A 22 mm cable bundle follows a studio carriage at up to 1 m/s, hanging in loops from sliders in a slot under the track beam; 320 sliders are needed a year, each carrying about 20 N. The slot is 9 wide through lips 3 thick and opens to 15 wide, up to 17 above the beam's underside, where the rail's screw heads hang down to 12. At the track's end the sliders cross to a parking beam, and the lips break off for 20 between the two; the bundle sits in a rubber bush for a 28 eye 30 long, with a rim 32 across. A towing fork 32 wide along the track takes hold of one slider in four between 4.5 and 14.5 below the beam, and a 10 mm rod fixed in one end of the others, 10 below the beam, keeps parked sliders apart.

Acetal slides quietly on aluminium without grease, and the load is light, so the whole slider is one piece of it. Its profile is the same all the way through but for chamfers at the ends, so it is milled from 30 mm plate from one face, all but these and the grooves under the head. That thickness also suits the bush, and leaves 1 mm each way in the fork. The grooves are 3.5 high and 3 deep: an end mill of 3 would have to reach 30, and would leave a radius of 1.5 in corners that have only 0.3 to spare beside the lips. A disc cutter 3 thick cuts them square instead, along each side of the neck, in a second clamping.

The head is 14.4 wide and 7 high and rests on the slot's lips. The neck is 8.4. Both have 0.3 of play each side, and the body hangs 0.5 below the beam so that it does not rub. The head's top, at 10, passes 2 under the screw heads.

With square ends the slider would catch at the track's end. Its middle leaves the lips while its front is still 5 short of the next ones, so it tips until the body meets the beam, and the front arrives 0.5 x 20 / 10 = 1 low against the square end of a lip. It could catch sideways too: with only its last 10 in the slot, the play would let the front swing out by 0.3 + 0.6 x 20 / 10 = 1.5. The opening between the beams, 17 wide, stops the head at 1.3, but the next lips leave room for only 0.3. So the head's lower edge and the upright edges of head and neck have a chamfer of 2 x 45° at both ends. All are cut in the second clamping: the disc cutter takes the neck's, an end mill the head's upright ones, and a 45° dovetail cutter the lower ones, straight across above the neck. The front, 1 low, then meets the lip on the slope and rides up it. It can swing out by 0.3 + 0.6 x 20 / 8 = 1.8 at most and has room for 2.3, and 3 of the head still rests on the lips at each side of the gap.

The eye's centre is 34 down. The bush's rim then tops out at 18, which is 3.5 below the fork. The body is 40 wide and leaves 6 beside the eye.

The rod's hole is 9.9, a press fit, and 15 deep. It leaves 5 of material above the eye.

The model, in build123d:

```python
"""Cable glider. The beam's underside is at y = 0; y points up and z along the track."""

from math import radians, tan
from build123d import *

CLEAR = {3: 3.4, 4: 4.5, 5: 5.5, 6: 6.6, 8: 9, 10: 11}
SLOT_W = 9
SLOT_LIP = 3
CHANNEL_W = 15
GLIDER_T = 30
GLIDER_DROP = 34
GLIDER_H = 59
GLIDER_GAP = 0.5
GLIDER_PLAY = 0.3
GLIDER_CHAMFER = 2  # leads head and neck into the next lips at the track's end
EYE_D = 28
STRUT_D = 10
STRUT_Z = -10
STRUT_PRESS = 0.1
UP = (0, 0, 1)
RIGHT = (1, 0, 0)
FAR = (0, 1, 0)
NEAR = (0, -1, 0)
BELOW = (Align.CENTER, Align.CENTER, Align.MAX)
CUT = Mode.SUBTRACT


def at(point, way=UP, x_dir=None):
    """A place whose z points along way."""
    return Location(Plane(origin=point, z_dir=way, x_dir=x_dir or (FAR if way[0] else RIGHT)))


def on(z, points, way=UP):
    return [at((x, y, z), way) for x, y in points]


def drilled(places, d, depth):
    with Locations(*places):
        Cylinder(d / 2, depth, align=BELOW, mode=CUT)


def blind(places, d, depth):
    drilled(places, d, depth)
    with Locations(*[place * Pos(0, 0, -depth) for place in places]):
        Cone(0, d / 2, d / 2 / tan(radians(59)), align=BELOW, mode=CUT)


anchored = False

with BuildPart() as part:
    with BuildSketch() as sketch:
        with Locations((0, SLOT_LIP + 3.5)):
            Rectangle(CHANNEL_W - 2 * GLIDER_PLAY, 7)
        Rectangle(SLOT_W - 2 * GLIDER_PLAY, 10)
        with Locations((0, -GLIDER_GAP - GLIDER_H / 2)):
            RectangleRounded(40, GLIDER_H, 10)
        with Locations((0, -GLIDER_DROP)):
            Circle(EYE_D / 2, mode=CUT)
    extrude(amount=GLIDER_T / 2, both=True)
    if anchored:
        drilled([at((0, SLOT_LIP + 7, 0), FAR)], 5, GLIDER_DROP + 10)
        drilled([at((0, -2 * GLIDER_DROP, 0), NEAR)], CLEAR[6], GLIDER_DROP)
    else:
        blind(on(GLIDER_T / 2, [(0, STRUT_Z)]), STRUT_D - STRUT_PRESS, GLIDER_T / 2)
        for width, low, high in ((SLOT_W, -GLIDER_GAP, SLOT_LIP), (CHANNEL_W, SLOT_LIP, SLOT_LIP + 7)):  # upright edges of neck and head
            half, side = width / 2 - GLIDER_PLAY, GLIDER_CHAMFER * 2**0.5
            with Locations(*[(x, (low + high) / 2, z) for x in (-half, half) for z in (-GLIDER_T / 2, GLIDER_T / 2)]):
                Box(side, high - low, side, rotation=(0, 45, 0), mode=CUT)
        with BuildSketch(Plane.YZ):  # the head's lower edge, straight across above the neck
            with Locations((SLOT_LIP, -GLIDER_T / 2), (SLOT_LIP, GLIDER_T / 2)):
                Polygon((0, -GLIDER_CHAMFER), (GLIDER_CHAMFER, 0), (0, GLIDER_CHAMFER), align=None)
        extrude(amount=CHANNEL_W / 2, both=True, mode=CUT)

result = part.part
```
